A robot's control head has an upper and a lower plastic shell, both with 3 mm walls. Their edges face each other 10 mm apart. We want a coloured band that fills this joint and keeps the shells in line with each other to 0.5 mm. Four screws between the shells, 4.2 mm in 4.6 mm holes, pull the joint shut.

Both edges follow one outline, measured from the steel column behind the head: 309 mm wide there, narrowing to 286 mm at 166 mm ahead, with 38 mm corner radii and a slightly bowed front at about 178 mm. The head slopes down 20 degrees toward the front, while the column is upright and 160 mm wide. The upper shell is open at the back. The lower shell has a 3 mm back wall against the column, which rises past the joint inside the upper shell and is 301 mm wide there.

The band is the head's outermost part, so hands and passing trolleys touch it first. It may stand up to 4 mm proud. Indoor use, 300 heads a year.

Because the band must look finished and also locate two shells, I mould it in coloured ABS as a single open hoop. Formed strip couldn't carry the locating edges.

Outside, it swells to a crest 1.2 mm proud of the shells, which takes the first knock. The mould parts at that crest, so both halves draw away freely and the parting line falls on an edge.

Solid, the section would be thick and sink. I core it from above and below, leaving a 2.4 mm web in the middle. Behind the crest the rim is 2.5 mm thick, close to the web. A crest 2.5 mm proud would make it 3.8 mm, more than the 3.5 mm or so that ABS takes without sinking. Inside the core, a tongue about 1.5 mm thick reaches 2.5 mm past the joint into each shell, with about 0.2 mm of clearance to each. Both clearances together stay within the 0.5 mm asked for. The open hoop can't stop the upper shell from sliding forward; there the screws hold it, with 0.2 mm of play in their holes.

The shells clamp the band's outer rims, so there are no screws or clips. Its ends lie on either side of the column and stop 0.5 mm or more short of the plane of its face.

The part in FreeCAD (millimetres):

```python
"""Head band. The origin is on the column's face, at the middle of the joint; x runs forward along the sloping joint, z square to it."""

import math

import FreeCAD as App
import Part
from FreeCAD import Vector

SIDES = (-1, 1)
HEAD_WALL = 3
BAND_H = 10


def figure(z, *corners):
    """A closed outline at height z; a third number rounds that corner."""
    points = [Vector(c[0], c[1], z) for c in corners]
    starts, ends, arcs = [], [], []
    for i, p in enumerate(points):
        if len(corners[i]) == 2:
            starts.append(p)
            ends.append(p)
            arcs.append(None)
            continue
        r = corners[i][2]
        a = (points[i - 1] - p).normalize()
        b = (points[(i + 1) % len(points)] - p).normalize()
        angle = a.getAngle(b) / 2
        start = p + a * (r / math.tan(angle))
        end = p + b * (r / math.tan(angle))
        middle = p + (a + b).normalize() * (r / math.sin(angle) - r)
        starts.append(start)
        ends.append(end)
        arcs.append(Part.Arc(start, middle, end).toShape())
    edges = []
    for i, arc in enumerate(arcs):
        if arc:
            edges.append(arc)
        edges.append(Part.makeLine(ends[i], starts[(i + 1) % len(points)]))
    return Part.Wire(edges)


def both(*corners):
    """Corners on the left of the centre plane, followed by their mirror images."""
    return (*corners, *((c[0], -c[1], *c[2:]) for c in corners[::-1] if c[1]))


def head_loft(*sections):
    """Through the head's outline at each (height, inset) over its sloping plane: it narrows toward a bowed front."""
    outlines = []
    for z, inset in sections:
        corners = both((-80, 160 - inset), (166 - inset, 143 - inset, 38 - inset), (181 - inset, 0, 600))
        outlines.append(figure(z, *corners))
    return Part.makeLoft(outlines, True, True)


def across(amount, *corners):
    """A polygon of (x, z) corners, extruded by amount to each side of the centre plane."""
    points = [Vector(x, -amount, z) for x, z in corners]
    return Part.Face(Part.makePolygon(points + points[:1])).extrude(Vector(0, 2 * amount, 0))


half, tongue, web = BAND_H / 2, HEAD_WALL + 0.3, 1.2
band = head_loft((-half, 0), (-web, -1.2), (web, -1.2), (half, 0))  # a low crest, so that the rim behind it doesn't sink
for s in SIDES:  # cored from both sides; the tongues locate the shells
    band = band.cut(head_loft((s * web, 1.3), (s * half, 1.2)))
    band = band.fuse(head_loft((0, tongue - 0.1), (s * (half + 2.5), tongue)))
band = band.cut(head_loft((-BAND_H, tongue + 1.3), (0, tongue + 1.6), (BAND_H, tongue + 1.3)))
band = band.cut(across(170, (0.5, 0), (1, BAND_H), (-90, BAND_H), (-90, -BAND_H), (8.2, -BAND_H), (8, -half), (2.4, -half)))
# the tongues end at the lower shell's back wall, the lower one short of that shell's round inside corners
band = band.cut(across(151.6, (3.4, 0), (3.9, BAND_H), (-90, BAND_H), (-90, -BAND_H), (9.6, -BAND_H)))

result = band
Part.show(result)
```
